- Cuts green tomato stalks, 3 to 8 mm thick, against a flat plastic anvil on a harvesting robot. 60 a year, plus spares, as it wears.
- Datum: the rear fixing screw for lengths ahead, the anvil's face for widths.
- Carrier: a steel jaw with two M3 threads, 12.5 mm from the anvil's face when shut, at 0 and 14 mm. The jaw's front edge is 8.3 mm from that face. Its back is 17 mm from it between 10 and 19 mm ahead, and behind that widens into a wing out to 37 mm. The jaw ends at 30 mm.
- Anvil: 3 mm thick, flat from −6 to 35 mm.
- A fixed nose stops the stalk at −5 mm.
- The jaws may shut a few tenths of a millimetre out of place, yet the whole edge must bear.
- Force at mid edge: 65 N rated and 110 N peak on a stalk, and up to 300 N as the jaws meet.
- It must slip in between stalks and fruit, and be washed daily.

An edge that shuts on a flat anvil needs no exact side-to-side fit, as shears do. What it needs is to touch along its whole length. So the two screws pass through slots that let the blade shift by 0.8 mm toward the anvil or back. It is set with the jaws shut, then tightened.

The material is stainless 420, which takes an edge and stands washing. It is laser cut from 1 mm sheet, hardened to 54 HRC, ground and blackened. One bevel of 20° is enough, and leaves the other face flat. It runs back 2.7 mm from the edge, well short of the jaw.

The edge is 41 mm long. It starts at −6 mm, 1 mm behind the stop, so that no stalk lies beyond its heel, and ends at 35 mm with the anvil. The back follows the jaw at 17 mm, and runs straight on over its wing. Over the last 16 mm it slants down to a tip 3 mm wide, which slips in between the stalks.

The part in build123d (millimetres):

```python
"""Blade. X = 0 is the anvil's face, and Y runs ahead, with the rear fixing screw at Y = 110. The bevelled face, Z = 1, lies on the jaw."""

from math import radians, tan
from build123d import *

JAW_TIP = 140
PAD_START = 104
BLADE = 1
BLADE_BACK = 17
BLADE_TIP = 145
BLADE_BEVEL = 20
BLADE_SCREWS = ((12.5, 110), (12.5, 124))
BLADE_ADJUST = 1.2
CLEAR = {2: 2.4, 3: 3.4, 4: 4.5, 5: 5.5, 6: 6.6, 8: 9}


def blade_outline(adjust=BLADE_ADJUST):
    """The blade is set in its slots with the jaws shut, so that its whole edge bears on the anvil."""
    with BuildSketch() as outline:
        Polygon((0, PAD_START), (BLADE_BACK, PAD_START), (BLADE_BACK, JAW_TIP - 11), (3, BLADE_TIP), (0, BLADE_TIP), align=None)
        with Locations(*BLADE_SCREWS):
            SlotCenterToCenter(adjust, CLEAR[3], mode=Mode.SUBTRACT) if adjust else Circle(CLEAR[3] / 2, mode=Mode.SUBTRACT)
    return outline.sketch


outline = blade_outline()
with BuildPart() as blade:
    extrude(outline, BLADE)
    with BuildSketch(Plane.XZ):
        Polygon((0, 0), (BLADE / tan(radians(BLADE_BEVEL)), BLADE), (0, BLADE), align=None)
    extrude(amount=-2 * BLADE_TIP, mode=Mode.SUBTRACT)

result = blade.part
```
